- Job: the chassis of a bench balance. Datum: pan axis at x = y = 0, table at z = 0, front at −y; mm.
- Weighing cell: three seats at (±25, −38, 18) and (0, −79, 13), M3 screws from below. Height errors over 0.012 strain the cell.
- Hood: screws from below at (±81, −68, 60) and (±81, 83, 60).
- Support: M6 levelling feet at (±82, −116), fixed rear point at (0, 90). Their wheels reach up to z = 4, their hubs, 16 across, to z = 7.8; both must be able to rise 1.5.
- M3 screws from above: circuit board at z = 25.9, (43, −39), (82, −39), (82, 45), (57, 74); cell cover at (±39.5, −15, 15); rear plates at (±41, 85.5, 15) and (±65, 85.5, 15).
- Both rear plates, centred on x = ±53, must be reachable from behind up to z = 57.
- Room: x ±94, y −184 to 98.4, under the hood.
- Load: 36 N of weight, 20 N from a hand above, 15 N from a plug.
- 3,000 a year.

The many mounting points at different heights, and 3,000 a year, suit a die casting in A380. It is a tub with 3 mm walls and a 4 mm floor, stiffened by low crossing ribs.

No casting holds 0.012 mm, so the three cell posts are cast with stock and milled together. These posts and the hood's pillars are cored from below, which keeps their walls even and lets the screws sit up inside, under a 3 mm roof with a 3.4 mm hole. The four pillars' pockets are 51.5 mm deep, and for so slender a core handbooks stop at some 25 mm in aluminium. So the die cores them only 25 mm deep, 7 mm across at the tip, and the rest is drilled 6.6 mm across, with a flat end for the screw's head. Up there the pillars are cast solid, some 12 mm thick; pores gather in the middle of such a section, where the drill takes most of them out. At the two rear pillars the chamfer along the bottom runs close to the pocket's mouth. Its lower edge stands at x = ±87 at the back, which leaves a wall of 2.4 mm; at ±85 it would be only 0.5 mm.

Each foot has a boss with 9.7 mm of M6 thread, over a pocket for the wheel's hub. The floor's underside is at z = 5.5, which leaves the wheels their 1.5 mm. The rear point is a cast peg, 6 mm across at the table: three supports can't rock, and one of them needs no adjustment.

Two windows in the back wall leave the rear plates open to plugs. They are open at the top, so a plate can drop in with its connector fitted. Board, cover and plates get bosses with 6 mm of M3 thread.

The part in CadQuery (millimetres):

```python
"""Base."""

import math
import cadquery as cq

DRAFT = 1
SIDES = (-1, 1)
PILLARS, PILLAR_Z = [(s * 81, y) for s in SIDES for y in (-68, 83)], 60
PILLAR_CORE, PILLAR_CORE_D, PILLAR_BORE = 25, 7, 6.6  # the die's core, its depth and tip; the rest is drilled
BOARD_T = 1.6
BASE_WALL, BASE_FLOOR, BASE_RIBS = 3, 4, ((-62, -39.5, 39.5, 62), (-145, -106, 20, 55))
BASE_X, BASE_FRONT, BASE_BACK, BASE_Z, RIM_Z = 93.6, -183, 98, 5.5, 57
BILGE_X, BILGE_Z, BILGE_END = 87, 17, -130  # the chamfer along the bottom runs out toward the front
PORTS = [(53, 36, 24), (-52, 33, 25.5)]  # x, width and sill height of the two rear windows
PEG_Y, FOOT_AT = 90, (82, -116)
HUB_D = 16
HUB_Z = 7.8
PLATE_X = 53
LUG_Z, PLATE_HOLES = 15, [(-12, 85.5), (12, 85.5)]
JACK_Z = 34
MAIN_Z = JACK_Z - 6.5 - BOARD_T
MAIN_HOLES = [(43, -39), (82, -39), (82, 45), (57, 74)]
GUIDE_Z = (13, 64)
BEAM_Z = (18, 23)
SENSOR_Y = 79
CELL_SEATS = [(-25, 38, BEAM_Z[0]), (25, 38, BEAM_Z[0]), (0, SENSOR_Y, GUIDE_Z[0])]
COVER_FOOT = (39.5, 15)
TAN = math.tan(math.radians(DRAFT))


def drafted(x0, x1, y0, y1, z0, z1, r=0, draft=DRAFT):
    """A block that narrows from z0 toward z1."""
    plane = cq.Plane(((x0 + x1) / 2, (y0 + y1) / 2, z0), (1, 0, 0), (0, 0, 1 if z1 > z0 else -1))
    outline = cq.Sketch().rect(abs(x1 - x0), abs(y1 - y0))
    if r:
        outline = outline.vertices().fillet(r)
    return cq.Workplane(plane).placeSketch(outline).extrude(abs(z1 - z0), taper=draft)


def boss(x, y, z0, z1, d, draft=DRAFT):
    """A round boss, d across at z1, that widens toward its root at z0."""
    high = abs(z1 - z0)
    root = d / 2 + high * math.tan(math.radians(draft))
    return cq.Workplane(obj=cq.Solid.makeCone(root, d / 2, high, cq.Vector(x, y, z0), cq.Vector(0, 0, z1 - z0)))


def bore(x, y, z, d, depth, point=False):
    """A hole down from z, with a drill point if asked."""
    hole = cq.Workplane("XY", origin=(x, y, z)).circle(d / 2).extrude(-depth)
    if point:
        tip = cq.Solid.makeCone(d / 2, 0, 0.3 * d, cq.Vector(x, y, z - depth), cq.Vector(0, 0, -1))
        hole = hole.union(cq.Workplane(obj=tip))
    return hole


TAP_DRILL = {2.5: 2.05, 3: 2.5, 4: 3.3, 6: 5}


def tapped(x, y, z, size, depth):
    """A blind thread, drilled 2 mm deeper."""
    return bore(x, y, z, size, depth).union(bore(x, y, z, TAP_DRILL[size], depth + 2, point=True))


def across(points, half):
    """A side profile in y and z, from x = -half to half."""
    return cq.Workplane("YZ").polyline(points).close().extrude(half, both=True)


def tub(inset):
    """The base's outer body, or what lies so far inside it."""
    low, top = BASE_Z + inset * BASE_FLOOR / BASE_WALL, RIM_Z + 10
    x, grow = BASE_X - inset, 10 * TAN
    body = drafted(-x - grow, x + grow, BASE_FRONT + inset - grow, BASE_BACK - inset + grow, top, low, 4.5 - inset)
    for s in SIDES:
        heel, side = cq.Vector(s * BILGE_X, BASE_BACK, BASE_Z), s * (BASE_X - 0.8)
        rise = cq.Vector(side, BASE_BACK, BILGE_Z) - heel
        run = cq.Vector(side, BILGE_END, BASE_Z) - heel
        outward = rise.cross(run) * s
        bilge = cq.Workplane(cq.Plane(heel, normal=outward)).workplane(offset=-inset)
        body = body.cut(bilge.rect(800, 800).extrude(100))
    return body.cut(
        across([(BASE_FRONT - 5, low - 1), (BASE_FRONT + 11 + 0.3 * inset, low - 1), (BASE_FRONT - 5, low + 9 + 0.2 * inset)], 100)
    )


def rim_line():
    """All that lies over the base's rim, the two rear windows included."""
    over = across([(-230, 120), (-230, 28), (BASE_FRONT + 5, 28), (-108, RIM_Z), (150, RIM_Z), (150, 120)], 150)
    for x, width, sill in PORTS:
        low, high = width / 2 - 0.5, width / 2 + 0.7
        window = (
            cq.Workplane("XZ", origin=(x, BASE_BACK - 6, 0))
            .polyline([(low, sill), (high, RIM_Z + 1), (-high, RIM_Z + 1), (-low, sill)])
            .close()
            .extrude(-58)
            .edges("|Y and <Z")
            .fillet(2.5)
        )
        over = over.union(window)
    return over


BASE_TAPS = [(x, y, MAIN_Z) for x, y in MAIN_HOLES] + [(s * COVER_FOOT[0], -COVER_FOOT[1], LUG_Z) for s in SIDES]
BASE_TAPS += [(s * PLATE_X + x, y, LUG_Z) for s in SIDES for x, y in PLATE_HOLES]
CELL_POSTS = [(-x, -y, z) for x, y, z in CELL_SEATS]
FEET = [(s * FOOT_AT[0], FOOT_AT[1]) for s in SIDES]
FOOT_BOSS_Z = (HUB_Z + 1.5, 19)


def base_pockets():
    """What the die cores out from below."""
    pockets = [boss(x, y, BASE_Z - 1, z - BASE_WALL, 7, 2) for x, y, z in CELL_POSTS]
    pockets += [boss(x, y, BASE_Z - 1, BASE_Z + PILLAR_CORE, PILLAR_CORE_D, 1.2) for x, y in PILLARS]
    return pockets + [boss(x, y, BASE_Z - 1, FOOT_BOSS_Z[0], HUB_D + 2, 5) for x, y in FEET]


def base_casting():
    floor = BASE_Z + BASE_WALL - 1
    inner = tub(1)
    casting = tub(0).cut(tub(BASE_WALL)).cut(rim_line())
    ribs = [(x - 1.5, x + 1.5, -200, 120) for x in BASE_RIBS[0]] + [(-110, 110, y - 1.5, y + 1.5) for y in BASE_RIBS[1]]
    for rib in ribs:
        casting = casting.union(drafted(*rib, floor, LUG_Z - 1, draft=3).intersect(inner))
    for x, y, z in CELL_POSTS:
        casting = casting.union(boss(x, y, floor, z, 11.5, 2))
    for x, y, z in BASE_TAPS:
        casting = casting.union(boss(x, y, floor, z, 6.5, 2))
    for x, y in PILLARS:
        room = inner.union(boss(x, y, 20, 70, 20))
        casting = casting.union(boss(x, y, floor, PILLAR_Z, 11, 1.2).intersect(room))
    for x, y in FEET:
        foot = boss(x, y, floor, FOOT_BOSS_Z[0] + BASE_WALL, HUB_D + 7, 3).union(boss(x, y, floor, FOOT_BOSS_Z[1], 11, 2))
        casting = casting.union(foot.intersect(inner))
    casting = casting.union(boss(0, PEG_Y, BASE_Z, 0, 6, 10))
    for pocket in base_pockets():
        casting = casting.cut(pocket)
    return casting


base = base_casting()
for x, y, z in BASE_TAPS:
    base = base.cut(tapped(x, y, z, 3, 6))
for x, y, z in CELL_POSTS + [(x, y, PILLAR_Z) for x, y in PILLARS]:
    base = base.cut(bore(x, y, z, 3.4, 4))
for x, y in PILLARS:  # drilled from below, up through the cored part, with a flat end
    base = base.cut(bore(x, y, PILLAR_Z - BASE_WALL, PILLAR_BORE, PILLAR_Z - BASE_WALL - BASE_Z))
for x, y in FEET:
    base = base.cut(bore(x, y, FOOT_BOSS_Z[1], 6, 12))

result = base
```
